- Closes one long side of a machine base that houses electrics, and lets in cooling air.
- Opening in the frame: 540 x 70. Datum: its centre.
- Brackets behind the panel have M4 threads at ±256 along and ±21 up.
- A 6 mm cable passes 215 toward the front, at mid-height, through a snap-in bush: hole 12, flats 10.8 apart, sheet 0.8 to 2.4 thick.
- One 60 mm fan draws air through both sides of the base; its duct has a free area of about 1,800 mm².
- Indoors; hands and small tools come near it.
- Both sides need one: 300 a year.

This is a flat closing sheet with holes, so it is cut by laser from 2 mm 5052 and anodised. The bush accepts that thickness, and four M4 screws hold the sheet flat.

It measures 538 x 68 mm, which leaves 1 mm all round in the opening. The screws allow the frame less: an M4 has 0.25 mm to each side in its 4.5 mm hole, so the brackets' threads must keep their pitches of 512 and 42 mm within 0.5 mm.

Air comes in through ten slots, 44 x 4 mm. Each has 173 mm² open, so a panel has about 1,730 mm². Two panels give nearly twice the fan's own area, and the inlet doesn't throttle it. A 4 mm slot keeps fingers out.

The cable's hole lies at mid-height, and the screws are symmetrical. Turned over, the same panel fits the other side with its hole still toward the front, so one drawing serves both.

The part in CadQuery (millimetres):

```python
"""Side panel."""

import cadquery as cq

SIDES = (-1, 1)
CLEAR = {2.5: 2.9, 3: 3.4, 4: 4.5, 5: 5.5, 6: 6.6, 8: 9}  # ISO 273 medium
BASE_D = 600
DECK_Z = 175
FOOT_H = 15
PROFILE = 30
INNER_D = BASE_D - 2 * PROFILE
GAP_LOW, GAP_HIGH = FOOT_H + PROFILE, DECK_Z - 2 * PROFILE  # the opening between lower and upper rails
PANEL_AT = 14
SHEET = 2
PANEL_H, PANEL_GAP, PANEL_Z = GAP_HIGH - GAP_LOW - 2, 1, (GAP_LOW + GAP_HIGH) / 2
VENT_L, VENT_W, VENT_PITCH, SIDE_VENTS_Y = 44, 4, 8, 220
BOX_Y = 85


def panel_blank(length):
    """An infill panel for an opening of that length, about its middle, with the holes for its brackets."""
    return (
        cq.Workplane("XY")
        .rect(length - 2 * PANEL_GAP, PANEL_H)
        .extrude(SHEET)
        .edges("|Z")
        .fillet(1)
        .faces(">Z")
        .workplane(origin=(0, 0, 0))
        .pushPoints(panel_screws(length))
        .hole(CLEAR[4])
    )


def panel_screws(length):
    return [(s * (length / 2 - PANEL_AT), t * (GAP_HIGH - PANEL_Z - PANEL_AT)) for s in SIDES for t in SIDES]


def grip_hole():
    """The hole for a strain relief bush, with two flats."""
    flats = cq.Workplane("XY").rect(2 * GRIP_HOLE, GRIP_FLATS).extrude(SHEET)
    return cq.Workplane("XY").circle(GRIP_HOLE / 2).extrude(SHEET).intersect(flats)


GRIP_HOLE = 12  # panel hole, diameter
GRIP_FLATS = 10.8  # panel hole, across its two flats

panel = (
    panel_blank(INNER_D)
    .cut(grip_hole().translate((BOX_Y - BASE_D / 2, 0, 0)))
    .faces(">Z")
    .workplane(origin=(SIDE_VENTS_Y - BASE_D / 2, 0, 0))
    .rarray(VENT_PITCH, 1, 10, 1)
    .slot2D(VENT_L, VENT_W, 90)
    .cutThruAll()  # air inlet
)

result = panel
```
